The pedestal carries the turning upper body of a two-armed robot, 300 a year, on a 600 x 600 mm floor plate with eight M16 anchors at (±140, ±220) and (±220, ±140) mm from its middle and two 12 mm pins at (±200, 190 ahead). The waist drive's seat lies 92.5 mm ahead and 879 mm up, with a 144 mm pilot, twelve M6 on a 158 mm circle, a 3 mm dowel 79 mm behind its axis, a 170 mm flange and 54 mm of body below; the 240 mm torso starts at 890 mm. A stop post with a 68 x 15 mm foot stands 94.5 mm from the axis, 76° from straight back toward the right arm, and takes 24 kN sideways, the arms add 450 N m of bending, and the back needs openings for a 170 x 320 mm connector panel and a 116 x 126 mm hatch. Each opening holds a cable tie bar on two M3 screws 60 mm apart, and an M8 bolt below the panel takes a second earth wire of 10 mm².

A flared hollow column with flat panel seats and a broad foot is one sand casting around one round core; as a weldment it would be many plates. Cast iron gives stiffness cheaply where mass does no harm.

The column is 240 mm across at the top, to match the body above, and widens to about 430 mm at the foot, with 18 mm walls. At the hatch, 450 N m over roughly 470 cm³ is about 1 MPa; the stop's twist there is to be tested.

The drive's flange sits in a recess 10 mm deep. The stop post's foot is let into the same depth, so its end bears on iron: 24,000 / (15 × 10) = 160 MPa in compression, and its two M8 screws are spared the shear.

The foot is 24.5 mm thick along its middle and about 19 mm at its sides, spot-faced to 16 mm under the anchor washers. Its top and edges fall away from the parting by 1.3° so that the pattern draws.

CAD program (CadQuery, mm):

```python
"""Pedestal."""

import math
import cadquery as cq

WAIST_AHEAD = 92.5  # of the foot's middle
WAIST_SEAM = 890
SEAM = 1  # running gap between two links
PLAY = 0.05  # at each end of the stop post's foot
LEAD = 0.5  # lead-in chamfer
DRAFT = 1.3  # degrees by which the foot's top and edges fall away from the parting
REAM_RUN_OUT = 0.7
STOCK = 2  # on cast faces that are machined
PITCH = {3: 0.5, 4: 0.7, 6: 1, 8: 1.25}
DOWEL, DOWEL_LENGTH = 3, 8  # ISO 2338
RING_SCREWS = 12
WAIST = dict(outside=170, circle=158, screw=6, body=144, rear=-52)  # the joint module that the pedestal holds
DECK = 15  # length of a module's pilot bore; the wall round it is 10 thicker
STOP_AT = -104
STOP_POST = dict(r=94.5, thick=15, foot=68, apart=50, screw=8, length=25)  # its foot is sunk in the pedestal, which takes the shear
NOTCH = (4, 10)
FOOT, FOOT_THICK, FOOT_CORNER, FOOT_BLEND = 500, 24.5, 100, 25
LAND_FROM, LAND_STEP = 243, 1.5  # the corners step down to the anchors' lands
ANCHOR_NEAR = 140
ANCHOR_FAR = 220
ANCHOR_HOLE = 18
ANCHOR_SEAT = 16
ANCHOR_SPOT = 31
FOOT_PINS, FOOT_PIN = [(-200, -190), (200, -190)], 12
COLUMN = ((5, 218, 126), (100, 202, 125), (200, 185, 124), (300, 168, 123), (400, 152, 122), (500, 138, 121),
          (600, 127, 120), (700, 121, 120), (800, 120, 120), (900, 120, 120))
COLUMN_WALL, WAIST_RECESS = 18, 10
PANEL_LEAN, PANEL_BEHIND, PANEL_HEIGHT = 18.5, 207, 235
HATCH_BEHIND, HATCH_HEIGHT = 102, 780
EARTH_BOLT = dict(d=8, length=16, at=(0, -200, 23.5), spot=20)  # on bare iron below the connector panel, in that panel's frame, for a second protective conductor of 10 mm2
PLATES = {
    "Connector panel": dict(outline=(170, 320, 8), window=(138, 280, 12), screws=((0, 152), (75, 152), (78, 76), (78, 0))),
    "Waist hatch": dict(outline=(116, 126, 8), window=(86, 96, 10), screws=((51, 56), (51, 0))),
}
PLATE_SCREW = 4
TIE_SPAN = 60
TIE_SCREW = 3
WINDOW_TIES = {"Connector panel": (1, 20), "Waist hatch": (-1, 20)}  # upper or lower edge, and depth


def polar(r, angle):
    return r * math.cos(math.radians(angle)), r * math.sin(math.radians(angle))


def circle_of(d, count):
    """Evenly spaced places on a circle; the pattern straddles +X, where the dowel stands."""
    return [polar(d / 2, 180 / count + 360 * i / count) for i in range(count)]


def quartered(points):
    """The places with their mirror images about both axes."""
    return sorted({(u * a, v * b) for u, v in points for a in (1, -1) for b in (1, -1)})


def shifted(plane, x=0, y=0, z=0):
    """The plane with its origin moved along its own axes."""
    return cq.Plane(plane.toWorldCoords((x, y, z)), plane.xDir, plane.zDir)


def leaning(behind, height, lean):
    """A plane on the back that leans forward; its Y runs uphill."""
    return cq.Plane((0, behind, height), (-1, 0, 0), (0, *polar(1, lean)))


WAIST_PLANE = cq.Plane((0, -WAIST_AHEAD, WAIST_SEAM - SEAM - WAIST_RECESS), (0, 1, 0), (0, 0, 1))
POST_PLANE = shifted(cq.Plane(WAIST_PLANE.origin, (*polar(1, STOP_AT + 270), 0), (0, 0, 1)), STOP_POST["r"])
POST_SCREWS = quartered([(0, STOP_POST["apart"] / 2)])
ANCHORS = quartered([(ANCHOR_NEAR, ANCHOR_FAR), (ANCHOR_FAR, ANCHOR_NEAR)])
PLATE_PLANES = {"Connector panel": leaning(PANEL_BEHIND - WAIST_AHEAD, PANEL_HEIGHT, PANEL_LEAN),
                "Waist hatch": leaning(HATCH_BEHIND - WAIST_AHEAD, HATCH_HEIGHT, 0)}
EARTH_SEAT = shifted(PLATE_PLANES["Connector panel"], *EARTH_BOLT["at"])


def ridge(height, r):
    """Start, middle and end of the arc that rounds a ridge whose sides fall away by the draft."""
    x, slope = r * math.sin(math.radians(DRAFT)), math.tan(math.radians(DRAFT))
    return (-x, height - x * slope), (0, height + r - r / math.cos(math.radians(DRAFT))), (x, height - x * slope)


def camber(height):
    """All that lies above a face which falls away from the mould's parting by the draft."""
    half = FOOT / 2 + 50
    fall = half * math.tan(math.radians(DRAFT))
    start, middle, end = ridge(height, 3 * half)
    return (
        cq.Workplane("XZ", origin=(0, half, 0))
        .moveTo(-half, height - fall)
        .lineTo(*start)
        .threePointArc(middle, end)
        .lineTo(half, height - fall)
        .lineTo(half, height + 20)
        .lineTo(-half, height + 20)
        .close()
        .extrude(2 * half)
    )


def rounded(wide, high, corner):
    return cq.Sketch().rect(wide, high).vertices().fillet(corner)


def drilled(plane, d, depth, at=((0, 0),)):
    return cq.Workplane(plane).pushPoints(list(at)).circle(d / 2).extrude(-depth)


def tapped(plane, d, depth, at=((0, 0),)):
    """Threads, with the tap drill's holes under them."""
    return drilled(plane, d, depth, at).union(drilled(plane, d - PITCH[d], depth + 2 * PITCH[d], at))


def reamed(plane, d, depth, at=((0, 0),)):
    return drilled(plane, d, depth, at).union(drilled(plane, d - 0.2, depth + REAM_RUN_OUT, at))


def tie_plane(plate):
    """The seat of a tie bar in a window; its X points at the nearest edge."""
    plane, (edge, depth) = PLATE_PLANES[plate], WINDOW_TIES[plate]
    seat = shifted(plane, 0, edge * (PLATES[plate]["window"][1] / 2 - 14), -depth)
    return cq.Plane(seat.origin, plane.yDir * edge, plane.zDir)


def window(room, plate, depth=30):
    """Adds the opening under a plate to the room, and leaves the lugs for the tie bar."""
    opening = (
        cq.Workplane(shifted(PLATE_PLANES[plate], z=20))
        .placeSketch(rounded(*PLATES[plate]["window"]))
        .extrude(-20 - depth)
    )
    lugs = (
        cq.Workplane(shifted(tie_plane(plate), z=STOCK))
        .pushPoints([(15, -TIE_SPAN / 2), (15, TIE_SPAN / 2)])
        .slot2D(30 + 12, 12)
        .extrude(-13)
    )
    return room.union(opening).cut(lugs)


def flat(plate, sink, margin):
    """All that stands behind a plate's seat on the column."""
    return cq.Workplane(shifted(PLATE_PLANES[plate], z=-sink)).box(
        400, PLATES[plate]["outline"][1] + 2 * margin, 100, centered=(True, True, False)
    )


def column(inset):
    rings = [
        cq.Wire.makeCircle(r - inset, cq.Vector(0, r - front - WAIST_AHEAD, z), cq.Vector(0, 0, 1))
        for z, r, front in COLUMN
    ]
    return cq.Workplane(obj=cq.Solid.makeLoft(rings))


def pedestal_skin():
    half = FOOT / 2
    bow = half * math.tan(math.radians(DRAFT)) / 2
    start, middle, end = ridge(half + bow, 4 * FOOT)
    foot = (
        cq.Workplane("XY")
        .moveTo(-half, half - bow)
        .lineTo(*start)
        .threePointArc(middle, end)
        .lineTo(half, half - bow)
        .lineTo(half, bow - half)
        .lineTo(end[0], -end[1])
        .threePointArc((0, -middle[1]), (start[0], -start[1]))
        .lineTo(-half, bow - half)
        .close()
        .extrude(FOOT_THICK + 2)
        .edges("|Z and (>X or <X)")
        .fillet(FOOT_CORNER)
        .cut(camber(FOOT_THICK))
    )
    foot = foot.faces(">Z").edges("not |Y").fillet(5)
    lands = camber(FOOT_THICK - LAND_STEP).cut(
        cq.Workplane("XY").box(2 * LAND_FROM, 2 * LAND_FROM, 100).rotate((0, 0, 0), (0, 0, 1), 45)
    )
    # the blend runs round the column where it meets the foot's top
    skin = (
        foot.union(column(0))
        .edges(cq.selectors.BoxSelector((-230, -230, 10), (230, 230, 30), boundingbox=True))
        .fillet(FOOT_BLEND)
    )
    above = cq.Workplane("XY", origin=(0, 0, WAIST_SEAM - SEAM)).rect(600, 600).extrude(50)
    return (
        skin.cut(above)
        .cut(lands)
        .cut(flat("Connector panel", 0, 5))
        .cut(flat("Waist hatch", 0, 5))
    )


def pedestal_room():
    z, r, front = COLUMN[0]
    room = column(COLUMN_WALL).union(
        cq.Workplane("XY", origin=(0, r - front - WAIST_AHEAD, z)).circle(r - COLUMN_WALL).extrude(-50)
    )
    for plate in PLATES:
        room = room.cut(flat(plate, COLUMN_WALL + 2, COLUMN_WALL + 5))
    # the deck that the waist module is screwed to, and the way for the module
    room = (
        room.cut(cq.Workplane(shifted(WAIST_PLANE, z=-DECK - 10)).circle(COLUMN[-1][1]).extrude(100))
        .union(drilled(shifted(WAIST_PLANE, z=WAIST_RECESS + 50), WAIST["body"] - 2 * STOCK, WAIST_RECESS + 51 + DECK))
        .union(drilled(shifted(WAIST_PLANE, z=-DECK), WAIST["body"] + 2, -WAIST["rear"] - DECK + 2))
    )
    for plate in PLATES:
        room = window(room, plate)
    return room


def post_pocket():
    """Opens the waist module's recess for the foot of the stop post, whose ends bear on its walls."""
    return (
        cq.Workplane(shifted(POST_PLANE, -4))
        .placeSketch(rounded(STOP_POST["thick"] + 19, STOP_POST["foot"] + 2 * PLAY, 5.5))
        .extrude(WAIST_RECESS)
    )


def pilot_bore():
    r, deep = WAIST["body"] / 2, DECK + 1
    return (
        cq.Workplane("XZ", origin=WAIST_PLANE.origin.toTuple())
        .polyline([(0, 0), (r + LEAD, 0), (r, -LEAD), (r, -deep), (0, -deep)])
        .close()
        .revolve(360, (0, 0), (0, 1))
    )


pedestal = pedestal_skin().cut(pedestal_room()).cut(post_pocket())

# Where the waist module is screwed in: recess, pilot bore, screw ring and dowel
top = shifted(WAIST_PLANE, z=WAIST_RECESS)
pedestal = (
    pedestal.cut(drilled(top, WAIST["outside"] + 2, WAIST_RECESS))
    .cut(pilot_bore())
    .cut(tapped(WAIST_PLANE, WAIST["screw"], 2 * WAIST["screw"] + 1.5, circle_of(WAIST["circle"], RING_SCREWS)))
    .cut(reamed(WAIST_PLANE, DOWEL, DOWEL_LENGTH / 2 + 1, [(WAIST["circle"] / 2, 0)]))
    .cut(tapped(POST_PLANE, STOP_POST["screw"], STOP_POST["length"] - WAIST_RECESS + 2.5, POST_SCREWS))
    .cut(drilled(top, *NOTCH, [(COLUMN[-1][1], 0)]))
)

# Plate screws, and the threads and spot faces for the tie bars
for plate, sizes in PLATES.items():
    seat, depth = tie_plane(plate), WINDOW_TIES[plate][1]
    spots = quartered([(0, TIE_SPAN / 2)])
    pedestal = (
        pedestal.cut(tapped(PLATE_PLANES[plate], PLATE_SCREW, 8.5, quartered(sizes["screws"])))
        .cut(drilled(shifted(seat, z=depth), 16, depth, spots))
        .cut(tapped(seat, TIE_SCREW, 7.5, spots))
    )

# Earth bolt
pedestal = pedestal.cut(drilled(shifted(EARTH_SEAT, z=4), EARTH_BOLT["spot"], 4)).cut(
    tapped(EARTH_SEAT, EARTH_BOLT["d"], EARTH_BOLT["length"] + 3)
)

# Anchors and pins of the foot
foot_top = cq.Plane((0, 0, FOOT_THICK), (1, 0, 0), (0, 0, 1))
pedestal = (
    pedestal.cut(drilled(foot_top, ANCHOR_HOLE, FOOT_THICK, ANCHORS))
    .cut(drilled(foot_top, FOOT_PIN, FOOT_THICK, FOOT_PINS))
    .cut(drilled(foot_top, ANCHOR_SPOT, FOOT_THICK - ANCHOR_SEAT, ANCHORS))
)

result = pedestal
```
